Two reducers hang one under the other below a wafer robot's platform, each with a motor beside it. A body is needed round each reducer to carry what hangs beneath. One design should serve both places.

Datum: the face it hangs from, and the reducer's axis; the motor lies toward 0°.
- Above: the reducer's flange, 84 mm across and 7 mm deep, projects down from the datum.
- Below: the next plate's face is at 68 mm. On the upper stage it has an 84 mm spigot, 1.5 mm high.
- Four M4 screws pass from below on a 91.5 mm circle, at 45° and every 90°.
- A belt pulley, 32 mm across its flanges, sits 41.2 to 61.4 mm down, its axis 47.8 mm out on the lower stage.
- A home sensor, M5 × 0.5, points at the axis from 239°, 63.5 mm down.
- The upper one passes on 25 N m of torque.
- 300 a year.

A plain tube does this job, so I turn it from aluminium tube and then mill and drill it.

The bore is 84.05 mm right through. The reducer's flange centres it at the top, and the same bore takes the lower plate's spigot, so the two stages line up without dowels. The outside is 99 mm, which puts the four 4.5 mm screw holes in the middle of a 7.5 mm wall. The 25 N m comes to 25 / (4 × 0.0458) = 137 N at each screw, which clamping friction carries.

The lower stage's pulley cuts into the wall, so a window opens toward the motor. It is 42 mm wide, 5 mm clear of the pulley on each side, and 29 mm high from the lower end, 2.15 mm clear above it. Being open below, it lets the motor come up with its pulley on.

The sensor's thread goes straight through the wall. Both barrels have it, so they stay alike.

The part in CadQuery (millimetres):

```python
"""Drive barrel. Its lower end lies on z = 0, and the face it hangs from, the brief's datum, on z = 68."""

import cadquery as cq

STAGE_H = 80
SHELF_T = 12
BARREL_D, BARREL_PCD, BARREL_WINDOW, BELT_WINDOW = 99, 91.5, 29, 42
GEAR_D = 84
RADIAL_SENSOR = 239
RADIAL_SENSOR_Z = 4.5
CLEAR = {2.5: 2.9, 3: 3.4, 4: 4.5, 5: 5.5, 6: 6.6}

BARREL_H = STAGE_H - SHELF_T

window = cq.Workplane("XY").box(BARREL_D, BELT_WINDOW, BARREL_WINDOW, centered=(False, True, False))  # the belt's window
sensor_hole = (
    cq.Workplane("YZ", origin=(BARREL_D / 2 + 1, 0, RADIAL_SENSOR_Z))
    .circle(5 / 2)
    .extrude(-(9 + 1))
    .rotate((0, 0, 0), (0, 0, 1), RADIAL_SENSOR)
)

barrel = (
    cq.Workplane("XY")
    .circle(BARREL_D / 2)
    .circle((GEAR_D + 0.05) / 2)
    .extrude(BARREL_H)
    .edges("%CIRCLE")
    .chamfer(0.5)
)
screw_holes = (
    cq.Workplane("XY")
    .polarArray(BARREL_PCD / 2, 45, 360, 4)
    .circle(CLEAR[4] / 2)
    .extrude(BARREL_H)
)

result = barrel.cut(screw_holes).cut(window).cut(sensor_hole)
```
